Dusty air rises from a sweeper's litter drawer to a filter in the deck above. A duct must join the two. Datum: x from the middle, y rearward from the drive axle, z from the floor.

- Deck underside at z = 543. The filter hangs through it, 260 × 160 mm, centred at y = 336, down to z = 474.
- Four M4 studs at x = ±151, y = 276 and 396 reach 7.3 mm below the deck; nuts 4.6 mm high go on them.
- Drawer rim at z = 462: 444 × 279 mm, centred at y = 384.5. It slides in from the rear under a foam seal, 9 mm thick when free and squeezed by a third. Only the drawer's 3.5 mm wall presses into the foam: at 4 kPa over 1.4 m of rim, this pushes up with about 20 N.
- A fan housing ends at y = 236.
- The frame's side plates stand 450.5 mm apart beside the drawer's rim, and the drawer's latch hangs behind it at y = 524.
- Continuous dust, vibration from a filter shaker.
- 1,500 a year.

The duct has to widen from the filter to a larger drawer and shift rearward on the way. That makes a tapered box, which leaves a mould easily. At this volume a moulding in ABS replaces a sheet box with many sealed seams. Roof, flange and walls are 2.5 mm thick, and the rear corners 2.4 mm. For this the inside is set in square to each wall. The rear slopes at 44 degrees: an inside drawn 3 mm shorter there at top and foot alike would leave it 2.2 mm thick at its foot and 3.9 mm at its top, which would cool last and could sink and warp the box.

It grows from 356 × 188 mm at the deck to 420 × 262 at z = 468. There a flange of 448 × 283 carries the foam over the drawer's rim, with 6 mm left for the squeezed seal. The flange's front edge lies at y = 240.5, clear of the fan housing.

The top has a 263 × 163 mm window for the filter and four holes for the studs. Under each nut the wall is thinned to 1.5 mm: nut and wall then take 6.1 of the stud's 7.3 mm, so the thread comes through. Inside corners have a 1.25 mm radius. The mould is gated at the flange's front rim, away from the sealing faces.

CAD program (CadQuery, mm):

```python
"""Filter box."""

import cadquery as cq

SIDES = (-1, 1)  # signs along x and y
CLEAR = {2.5: 2.9, 3: 3.4, 4: 4.5, 5: 5.5, 6: 6.6, 8: 9}  # clearance holes; a hole of the thread's own size is tapped


def grid(wide, long):
    return [(s * wide / 2, k * long / 2) for k in SIDES for s in SIDES]


UPPER_DECK_Z = 543
FILTER_Y = 336  # middle of the filter and of the opening over it
BOX_LOW, BOX_WALL, BOX_SEAT = 468, 2.5, 1.5  # the wall is thinner under the nuts, so that the studs pass them
BOX_TOP, BOX_TOP_Y = (356, 188, 12), 346
BOX_FOOT, BOX_FOOT_Y = (420, 262, 14), 381
BOX_FLANGE, BOX_FLANGE_Y = (448, 283, 20), 382
FILTER_WINDOW = (263, 163, 2)
FILTER_MOUNTS = [(x, FILTER_Y + y) for x, y in grid(302, 120)]


def rounded_plate(size, y, z, thickness):
    wide, long, radius = size
    return (
        cq.Workplane("XY", origin=(0, y, z))
        .rect(wide, long)
        .extrude(thickness)
        .edges("|Z")
        .fillet(radius)
    )


def filter_box_form(depth):
    """All that lies depth under the box's outside, measured square to its roof and to each wall."""
    high, spread, shift = UPPER_DECK_Z - BOX_LOW, (BOX_FOOT[1] - BOX_TOP[1]) / 2, BOX_FOOT_Y - BOX_TOP_Y
    slopes = [run / high for run in ((BOX_FOOT[0] - BOX_TOP[0]) / 2, spread - shift, spread + shift)]  # of sides, front and rear
    sections = []
    for size, y, z, drop in ((BOX_TOP, BOX_TOP_Y, UPPER_DECK_Z, depth), (BOX_FOOT, BOX_FOOT_Y, BOX_LOW, 0)):
        side, front, rear = (depth * (1 + slope ** 2) ** 0.5 - drop * slope for slope in slopes)
        section = (
            cq.Sketch()
            .rect(size[0] - 2 * side, size[1] - front - rear)
            .vertices()
            .fillet(size[2] - depth)
        )
        sections.append(section.moved(cq.Location(cq.Vector(0, y + (front - rear) / 2, z - drop))))
    return cq.Workplane("XY").placeSketch(*sections).loft(ruled=True)


box = (
    filter_box_form(0)
    .union(rounded_plate(BOX_FLANGE, BOX_FLANGE_Y, BOX_LOW, BOX_WALL))
    .cut(filter_box_form(BOX_WALL))
)

# inside corners: the walls' foot on the flange and the rim under the roof
box = box.edges(
    cq.selectors.BoxSelector(
        (-BOX_FOOT[0] / 2 - 2, BOX_FOOT_Y - BOX_FOOT[1] / 2 - 2, BOX_LOW + 1),
        (BOX_FOOT[0] / 2 + 2, BOX_FOOT_Y + BOX_FOOT[1] / 2 + 2, UPPER_DECK_Z - 1),
        boundingbox=True,
    )
).fillet(BOX_WALL / 2)

window = rounded_plate(FILTER_WINDOW, FILTER_Y, UPPER_DECK_Z - 2 * BOX_WALL, 2 * BOX_WALL)
holes = (
    cq.Workplane("XY", origin=(0, 0, UPPER_DECK_Z))
    .pushPoints(FILTER_MOUNTS)
    .circle(CLEAR[4] / 2)
    .extrude(-2 * BOX_WALL)
)
box = box.cut(window).cut(holes)

for x, y in FILTER_MOUNTS:
    seat = cq.Solid.makeCone(7.5, 6.5, BOX_WALL - BOX_SEAT, pnt=cq.Vector(x, y, UPPER_DECK_Z - BOX_WALL))
    box = box.cut(cq.Workplane(obj=seat))

result = box
```
